The elbow of a robot arm needs a body that holds the drive and joins the upper arm at a right angle. Measured from its open mouth, the drive slides in until a 142 mm flange stack rests at 26 mm, held by twelve M5 screws on a 132 mm circle and a 4 mm pin at 15°. Behind that the drive is 121 mm across, and a circuit board of 112 mm with plugs on top lies at 142.5 mm. The upper arm's axis crosses at 101 mm; its 132 mm spigot has sixteen radial M5 screws 92.5 mm from the drive's axis and a 6 mm key pin. A rubber band 2 mm thick goes over these screws, flush with the neck, and ends 0.3 mm short of the upper arm's shoulder. The elbow gives 430 N m at peak. A removable cover must give hands access to the plugs, and coolant mist must stay out. Sixty a year.

A barrel with a side neck of the same size is a hollow tee, which is slow to mill from solid. I sand-cast it in A356 round one core and mill only the seats, in three set-ups.

The barrel is 152 mm across with 6 mm walls, thinned to 4.7 mm round the mouth, where the flange stack goes in. Behind the flange's seat an 18 mm thick ring gives the M5 threads their depth, 11 mm, and a 121 mm bore passes the drive.

The cover's joint is the main choice. A square cut would have to lie above the neck, at 177 mm, and bury the plugs. I slope it by 20°: it clears the neck on one side and drops to 124 mm on the other, below the board. The rim is 8 mm wide for a gasket.

The neck ends in a socket for the spigot, set back 2 mm for the band. The band sheds splashes but does not seal: mist can pass its edge into the key pin's slot and creep on past the spigot, which has play. As drawn, the neck does not surely keep mist out. A thin bead of flange sealant on the 4 mm ledge at the socket's floor, laid before the spigot goes in, must close it. At 430 N m the worst screw carries 4 × 430 / (16 × 0.132) = 0.8 kN.

The model, in CadQuery:

```python
"""Housing 32."""

import math
import cadquery as cq


def tan(angle):
    return math.tan(math.radians(angle))


def polar(r, angle, z=0):
    return (r * math.cos(math.radians(angle)), r * math.sin(math.radians(angle)), z)


def circle_of(d, n, z=0, start=0):
    """n places on a bolt circle."""
    return [polar(d / 2, start + 360 * k / n, z) for k in range(n)]


COLLAR, BAND_T, SEAM_W = 13, 2, 14  # every seam is a collar under a rubber band, and a running gap
CAP_SCREW_ANGLES = (90, 180, 270)
LIP = 2
LIP_DEPTH = 12
R, WALL, NECK_Z, NECK_X, PARTING, SLANT, TOP = 76, 6, 101, 86, 152, 20, 183
SPIGOT, SEAM_M, SEAM_N = 132, 5, 16
TIGHT = 0.02
SEAM_SCREW_Z = COLLAR / 2 - SEAM_W
KEY_PIN = (6, 12)
KEY_SLOT = 9.5
OUTPUT_PROUD = 4
DOWEL_ANGLE = 15
CORE_PIN = (4, 16)
GEAR_D, GEAR_PCD, GEAR_N, GEAR_M, GEAR_BODY, GEAR_OUT_Z = 142, 132, 12, 5, 115, 25
CUP_FLANGE, CUP_WALL = 5, 3
# levels above the housing's mouth
SEAT = GEAR_OUT_Z - OUTPUT_PROUD
LEDGE = SEAT + CUP_FLANGE
PITCH = {3: 0.5, 4: 0.7, 5: 0.8, 6: 1, 8: 1.25, 10: 1.5, 12: 1.75}  # ISO 261
CLEAR = {3: 3.4, 4: 4.5, 5: 5.5, 6: 6.6, 8: 9, 10: 11, 12: 13.5}  # ISO 273


def radial(r, angle, z):
    """A place on a barrel, with its z pointing outward."""
    return cq.Location((0, 0, 0), (0, 0, 1), angle) * cq.Location((r, 0, z), (0, 1, 0), 90)


def flipped(p):
    """A place at p, with its z pointing down."""
    return cq.Location(p, (1, 0, 0), 180)


def turned(corners):
    """A half section (radius, z) revolved about z."""
    return cq.Workplane("XZ").polyline(corners).close().revolve(360, (0, 0, 0), (0, 1, 0))


def at_places(shape, places):
    return cq.Workplane("XY").pushPoints(places).eachpoint(lambda place: shape.val().moved(place))


def tapped(places, m, depth):
    """Blind tapped holes: the thread, then the tap drill three pitches deeper and its point."""
    core, floor = (m - PITCH[m]) / 2, -depth - 3 * PITCH[m]
    return at_places(turned([(0, 0.5), (m / 2, 0.5), (m / 2, -depth), (core, -depth), (core, floor), (0, floor - core * tan(31))]), places)


def reamed(places, d, depth):
    """Blind H7 holes, drilled 2 deeper."""
    r, core = d / 2, d / 2 - 0.1
    return at_places(turned([(0, 0), (r, 0), (r, -depth), (core, -depth), (core, -depth - 2), (0, -depth - 2 - core * tan(31))]), places)


def countersunk(places, m, depth):
    """Clearance holes for ISO 10642 heads."""
    head, hole = 1.12 * m, CLEAR[m] / 2
    return at_places(turned([(0, 0.3), (head + 0.3, 0.3), (hole, hole - head), (hole, -depth), (0, -depth)]), places)


def tee(r, z0, z1, x1):
    """Barrel and neck of radius r, blended like a pipe tee."""
    blend = min(NECK_Z, NECK_X - 2) - r
    low = NECK_Z - r - blend - 20
    return (
        cq.Workplane("XZ", origin=(0, r, 0))
        .moveTo(-r, low)
        .lineTo(r, low)
        .lineTo(r, NECK_Z - r - blend)
        .tangentArcPoint((blend, blend))
        .lineTo(NECK_X + 30, NECK_Z - r)
        .lineTo(NECK_X + 30, NECK_Z + r)
        .lineTo(r + blend, NECK_Z + r)
        .tangentArcPoint((-blend, blend))
        .lineTo(r, TOP + 40)
        .lineTo(-r, TOP + 40)
        .close()
        .extrude(2 * r)
        .edges()
        .filter(
            lambda e: abs(abs(e.Center().y) - r) < 0.001
            and low + 1 < e.Center().z < TOP + 39
            and e.Center().x < NECK_X + 29
        )
        .fillet(r - 0.5)
        .intersect(
            cq.Workplane("XY", origin=(-r - 1, 0, z0)).box(x1 + r + 1, 2 * r + 2, z1 - z0, centered=(False, True, False))
        )
    )


def above_parting(lift=0):
    """All that lies above the slanted plane between a housing and its cap."""
    c, n = math.cos(math.radians(SLANT)), math.sin(math.radians(SLANT))
    plane = cq.Plane(origin=(0, 0, PARTING), xDir=(c, 0, n), normal=(-n, 0, c))
    return cq.Workplane(plane).workplane(offset=lift).rect(6 * R, 6 * R).extrude(4 * R)


def housing_skin():
    return tee(R, 0, TOP + 30, NECK_X).cut(above_parting())


def neck():
    """The seam at a housing's neck: z points away from the housing, and the collar lies below z = 0."""
    return cq.Location(cq.Plane(origin=(SEAM_W + NECK_X, 0, NECK_Z), xDir=(0, 0, 1), normal=(1, 0, 0)))


def seam_places(r):
    """The radial screws of a seam, at radius r."""
    return [radial(r, (k + 0.5) * 360 / SEAM_N, SEAM_SCREW_Z) for k in range(SEAM_N)]


def collar():
    """The socket of a seam, with its countersunk holes and the slot for the key pin"""
    outer, inner, top = R - BAND_T, SPIGOT / 2, COLLAR - SEAM_W
    slot = cq.Workplane("XY", origin=(inner, 0, top - KEY_SLOT)).box(
        2 * (R - inner), KEY_PIN[0] + TIGHT, KEY_SLOT, centered=(True, True, False)
    )
    return (
        turned([(inner, -SEAM_W), (outer, -SEAM_W), (outer, top), (inner + 0.5, top), (inner, top - 0.5)])
        .cut(countersunk(seam_places(outer), SEAM_M, outer - inner + 1))
        .cut(slot)
    )


def opening():
    """Radius of the hole under a cap."""
    return R - WALL - LIP


def cap_screws(r):
    return [radial(r, angle, PARTING + polar(R, angle)[0] * tan(SLANT) - 6.5) for angle in CAP_SCREW_ANGLES]


def housing_room(past=1):
    """What the sand core leaves hollow behind the reducer's seat"""
    floor = LEDGE + 3 * GEAR_M + 3
    neck_bore = (
        cq.Workplane("YZ", origin=(R / 2, 0, NECK_Z))
        .circle(SPIGOT / 2 - 4)
        .extrude(NECK_X + past - R / 2)
        .cut(above_parting(-WALL))
        .cut(cq.Workplane("XY").circle(R - 1).extrude(floor))
    )
    cap_bore = cq.Workplane("XY", origin=(0, 0, floor + 1)).circle(opening()).extrude(TOP + 30 + past - floor - 1)
    return (
        tee(R - WALL, floor, TOP + 30, NECK_X - WALL)
        .cut(above_parting(-LIP_DEPTH))
        .union(neck_bore)
        .union(cap_bore)
    )


def core_pin(z):
    """Place of the pin that clocks the drive's flange stack to the housing."""
    return polar(GEAR_PCD / 2, DOWEL_ANGLE, z)


mouth, sleeve = GEAR_D / 2 + 0.3, GEAR_BODY / 2 + CUP_WALL
result = (
    housing_skin()
    .cut(housing_room())
    .cut(turned([(0, 0), (mouth + 0.5, 0), (mouth, 0.5), (mouth, LEDGE), (sleeve, LEDGE), (sleeve, NECK_Z), (0, NECK_Z)]))
    .union(at_places(collar(), [neck()]))
    .cut(tapped([flipped(p) for p in circle_of(GEAR_PCD, GEAR_N, LEDGE)], GEAR_M, 2 * GEAR_M + 1))
    .cut(reamed([flipped(core_pin(LEDGE))], CORE_PIN[0], CORE_PIN[1] / 2))
    .cut(countersunk(cap_screws(R), 3, WALL + LIP + 1))
)
```
